Each foot of a welded track bed sticks out sideways from a box beam and needs stiffening at both edges. Datum: the beam's outer side, and the foot's underside.

The foot is a flat 75 mm long outwards, 150 mm wide and 20 thick. A cross member of the same width runs inwards under the beam, between 5 and 55 mm high. The beam's underside is at 55 mm, and its lower corner has a 20 mm radius. A levelling screw 43 mm out pushes up with 31 kN; as the robot swings, the same foot is pulled up with 13 kN. Hold-down nuts sit 46 mm each side of the screw with flanges 34.5 mm across, and need a spanner. Floor anchors end 5 mm below the foot.

That makes 2,400 a year.

On its own the foot would carry 31 kN × 43 mm = 1.33 kN m at the beam: 133 MPa, reversing. A pair of upright plates 95 mm high and 10 thick brings that to about 44 MPa, without counting the foot.

They stand against the outside edges of foot and cross member, which leaves nearly 12 mm between plate and nut flange. The top slopes from 95 mm at the beam to 20 mm at the tip, as the moment falls.

The beam's corner is round, so contact with its side starts only 20 mm up; the height leaves a 20 mm seam above that. A heel reaches 45 mm under the beam, along the cross member, so the pull goes into both. The underside stays level with the foot's, clear of the anchors. It is laser-cut from S235: one flat shape serves left and right.

The part in CadQuery (millimetres):

```python
"""Foot gusset. Its heel reaches under the beam, along the cross member.

Drawn lying flat: X runs outwards from the beam's side, Y up from the foot's underside. BEAM_Z and FOOT_Z are heights above the floor.
"""

import cadquery as cq

BEAM_Z = 110
FOOT_W, FOOT_T, FOOT_Z = 75, 20, 55  # flat bar, and its underside
GUSSET_T, GUSSET_H, GUSSET_NOSE, GUSSET_HEEL = 10, 95, 14, 45

gusset = (
    cq.Workplane("XY")
    .polyline([
        (-GUSSET_HEEL, 0),
        (FOOT_W, 0),
        (FOOT_W, FOOT_T),
        (GUSSET_NOSE, GUSSET_H),
        (0, GUSSET_H),
        (0, BEAM_Z - FOOT_Z),
        (-GUSSET_HEEL, BEAM_Z - FOOT_Z),
    ])
    .close()
    .extrude(GUSSET_T / 2, both=True)
)

result = gusset
```
